- Drives the barrel of an axial piston pump from a transmission that can give 300 N m, at 2,200 rpm.
- Positions run from the pump's mounting face.
- In front: drive spline ANSI B92.1, 14 teeth, 12/24 pitch, 30°, ending at 56 mm; a rubber seal for a 32 mm shaft, at 0 to 7 mm, changed from the front.
- Behind: taper roller cone, 35 mm bore, at 7 to 25 mm. It is in place before the shaft enters from the rear.
- Barrel and ball guide slide on from the rear. Their internal splines (22 teeth, module 1.5, 25°, 31.5 mm inside) start 63.5 mm back.
- Rear cone, 25 mm bore, from 160.25 mm, against a 1 mm shim. It is drawn off to change the shim.
- Side load 11.5 kN at 76 mm; the bearings' pressure centres lie 54 and 88 mm from it.
- Runs in mineral oil, -25 to 90 °C. Yearly need: 3,000.

Bending sizes the middle of the shaft. The side load gives 11.5 × 54 × 88 / 142 = 385 N m, or 141 MPa at the barrel spline's 30.3 mm root. Torque governs the drive end: 300 N m makes 92 MPa of shear in the 25.5 mm neck behind the drive spline.

Case-hardened 16MnCr5 gives hard teeth and a hard seal track over a tough core. The shaft is turned on centres, its splines are cut, and after hardening the bearing seats and seal track are ground.

The diameters follow the order of assembly. The 31.75 mm drive spline and 32 mm seal track pass through the 35 mm front cone untouched, and a 41 mm collar stops against that cone. From the rear, the barrel's 31.5 mm bore slides over the 30 mm neck. The barrel spline's full teeth run from 62 to 90 mm, centred on the side load at 76.

The rear seat is only 0.01 mm over 25, so the cone can be drawn off for its shim.

The model, in build123d:

```python
"""Shaft."""

import math
from functools import cache
from build123d import *

SHAFT_END, SPLINE_START, SEAT_FILLET = 56, 22, 0.8
DRIVE_SPLINE, DRIVE_PLAY = (25.4 / 12, 14, 31.75, 25.8, 30), -0.05  # ANSI B92.1, 12/24 pitch: module, teeth, tip, root, pressure angle; off each tooth
GRIP = 0.02
JOINT_Z = -166
SEAL_TRACK = 32
SEAL_Z = 0
FRONT_CUP_Z = -7
REAR_SEAT = 10.5
BARREL_SPLINE = (1.5, 22, 34.5, 30.3, 25)
HUB_SPLINE_Z = (-93, -62)
COLLAR_D = 41
FRONT_BEARING = (35, 62, 18, 18, 14, 5.7, 22, 17, 15.2, -78, 89.5)
REAR_BEARING = (25, 52, 16.25, 15, 13, 6.3, 16, 14, 12, -82, 92.3)
SHIM = (REAR_BEARING[0], 35, 1)
FRONT_CONE_Z = FRONT_CUP_Z - FRONT_BEARING[2]
REAR_CUP_Z = JOINT_Z - REAR_SEAT
REAR_CONE_Z = REAR_CUP_Z + REAR_BEARING[2]
REAR_JOURNAL = REAR_BEARING[0] + GRIP / 2  # k5: a light fit, as the cone is drawn off to change its shim


def polar(r, angle):
    return r * math.cos(math.radians(angle)), r * math.sin(math.radians(angle))


def turned(profile):
    """A closed profile of (r, z) about z; a third number is the radius of the arc that ends there."""
    with BuildPart() as piece:
        with BuildSketch(Plane.XZ):
            with BuildLine():
                for a, b in zip(profile, profile[1:] + profile[:1]):
                    RadiusArc(a[:2], b[:2], b[2]) if len(b) > 2 else Line(a[:2], b)
            make_face()
        revolve(axis=Axis.Z)
    return piece.part


def flank(spline, r, play=0):
    """Half the angle of an involute tooth at radius r."""
    module, teeth, angle = *spline[:2], math.radians(spline[4])
    pressure = math.acos(module * teeth / 2 * math.cos(angle) / r)
    return math.degrees((math.pi / 2 + play / module) / teeth + math.tan(angle) - angle - math.tan(pressure) + pressure)


def spline_points(spline, play=0):
    teeth, tip, root = spline[1:4]
    radii = [root / 2, (root + tip) / 4, tip / 2]
    tooth = [(r, -flank(spline, r, play)) for r in radii] + [(tip / 2, 0)] + [(r, flank(spline, r, play)) for r in reversed(radii)] + [(root / 2, 180 / teeth)]
    return [polar(r, a + 360 * k / teeth) for k in range(teeth) for r, a in tooth]


@cache
def spline_face(spline, play=0):
    points = spline_points(spline, play)
    with BuildSketch() as face:
        with BuildLine():
            for k in range(0, len(points), 2):
                ThreePointArc(points[k], points[k + 1], points[(k + 2) % len(points)])
        make_face()
    return face.sketch


TRACK_END = SEAL_Z - 3


def shaft_profile(stock=0):
    """From the drive end; the necks let the cutters run out, and the front cone passes the seal's track untouched."""
    tip, root, neck, undercut = DRIVE_SPLINE[2] / 2, DRIVE_SPLINE[3] / 2 - 0.15, 15, REAR_BEARING[0] / 2 - 0.5
    track, front, rear = SEAL_TRACK / 2 + stock, (FRONT_BEARING[0] + GRIP) / 2 + stock, REAR_JOURNAL / 2 + stock
    (low, high), hub, shoulder, end = HUB_SPLINE_Z, BARREL_SPLINE[2] / 2, REAR_CONE_Z + SHIM[2], REAR_CUP_Z + 1
    return [(0, SHAFT_END), (tip - 2, SHAFT_END), (tip, SHAFT_END - 2), (tip, SPLINE_START + 4), (root, SPLINE_START), (root, 13), (track - 0.8, 9.5), (track, 8),
            (track, TRACK_END), (front - 0.5, TRACK_END - 1.5), (front, FRONT_CUP_Z + 1),
            (front, FRONT_CONE_Z + SEAT_FILLET), (front + SEAT_FILLET, FRONT_CONE_Z, -SEAT_FILLET), (COLLAR_D / 2, FRONT_CONE_Z), (COLLAR_D / 2, FRONT_CONE_Z - 5),
            (neck, FRONT_CONE_Z - 15), (neck, high + 4), (hub, high), (hub, low + 3), (neck, low - 1), (neck, shoulder),
            (undercut + 0.5, shoulder), (undercut, shoulder - 0.5, -0.5), (rear, shoulder - 3), (rear, end + 1.5), (rear - 1, end), (0, end)]


SHAFT_SPLINES = [(DRIVE_SPLINE, DRIVE_PLAY, SPLINE_START, SHAFT_END), (BARREL_SPLINE, 0, HUB_SPLINE_Z[0] - 2, HUB_SPLINE_Z[1] + 5)]

with BuildPart() as shaft:
    add(turned(shaft_profile()))
    for spline, play, low, high in SHAFT_SPLINES:
        with BuildSketch(Plane.XY.offset(low)):
            Circle(spline[2] / 2 + 1)
            add(spline_face((*spline[:2], spline[2] + 0.4, *spline[3:]), play), mode=Mode.SUBTRACT)
        extrude(amount=high - low, mode=Mode.SUBTRACT)

result = shaft.part
```
